Our gripper has two claws, each made of an upper and a lower plate, and bare metal lets things slip. Give each plate a soft gripping edge.

Datum: the claw's pivot, x forward, y outward. The plate's finger is a strip 8 mm wide along a middle line through (43.8, 4.9), (76.5, 28.3), (104.9, 2.4) and (123.7, 5.4). Posts of 5 mm stand on the first, second and last of these points and tie the two plates, which are 45 mm apart. When the hand shuts, the last stretch lies parallel to the hand's centre plane, 6 mm from it, and must just meet the other claw there.

The hand lifts 0.3 kg and presses with about 5 N at the tips. Objects may be oily. One shape should fit upper and lower plates of both claws; we need 40 a year.

Oil points to nitrile rubber. Forty flat pieces a year don't justify a mould, so I laser-cut them from 4 mm sheet.

The pad follows the finger's middle line and is 12 mm wide, so it stands 2 mm proud of the metal. That number comes from the shut hand: half the width is 6 mm, exactly the distance to the centre plane, so the two fingertips touch with rubber and not with metal. The pad stands proud on the outer side as well. That does no work, but the ends and bends stay simple arcs.

Three 5 mm holes slip over the posts, which hold the pad against being dragged off sideways. Glue to the plate's inner face does the rest. With no top or bottom, the same piece fits either plate of a claw, and turned over it fits the other claw. At a dry friction of 0.5, two claws at 5 N hold 5 N, against a load of 2.9 N. Oily objects need a friction of at least 0.3, which is to be tested.

The model, in build123d:

```python
"""Grip pad."""

import math
from build123d import *

CLAW_W = 8
CLAW_SHUT = [(44, -2), (80, 16), (104, -14), (123, -14)]  # a claw's middle line when shut, ahead of the pivot and outward: a V, then a flat fingertip
POST_D = 5
GRIP_T, GRIP_PROUD = 4, 2  # rubber on the inner face of each claw plate, proud of its edge
CLAW_RANGE = (-9, 20)


def polar(length, angle, start=(0, 0)):
    return start[0] + length * math.cos(math.radians(angle)), start[1] + length * math.sin(math.radians(angle))


def heading(a, b):
    return math.degrees(math.atan2(b[1] - a[1], b[0] - a[0]))


CLAW_LINE = [polar(math.hypot(*point), heading((0, 0), point) - CLAW_RANGE[0]) for point in CLAW_SHUT]
CLAW_POSTS = [*CLAW_LINE[:2], CLAW_LINE[-1]]


def claw_finger(width):
    """A strip along the claw's middle line."""
    with BuildSketch() as finger:
        for start, end in zip(CLAW_LINE, CLAW_LINE[1:]):
            SlotCenterPoint((Vector(start) + Vector(end)) / 2, end, width)
    return finger.sketch


with BuildPart() as grip:
    extrude(claw_finger(CLAW_W + 2 * GRIP_PROUD), amount=GRIP_T / 2, both=True, dir=(0, 0, 1))
    with Locations(*CLAW_POSTS):
        Hole(POST_D / 2)

result = grip.part
```
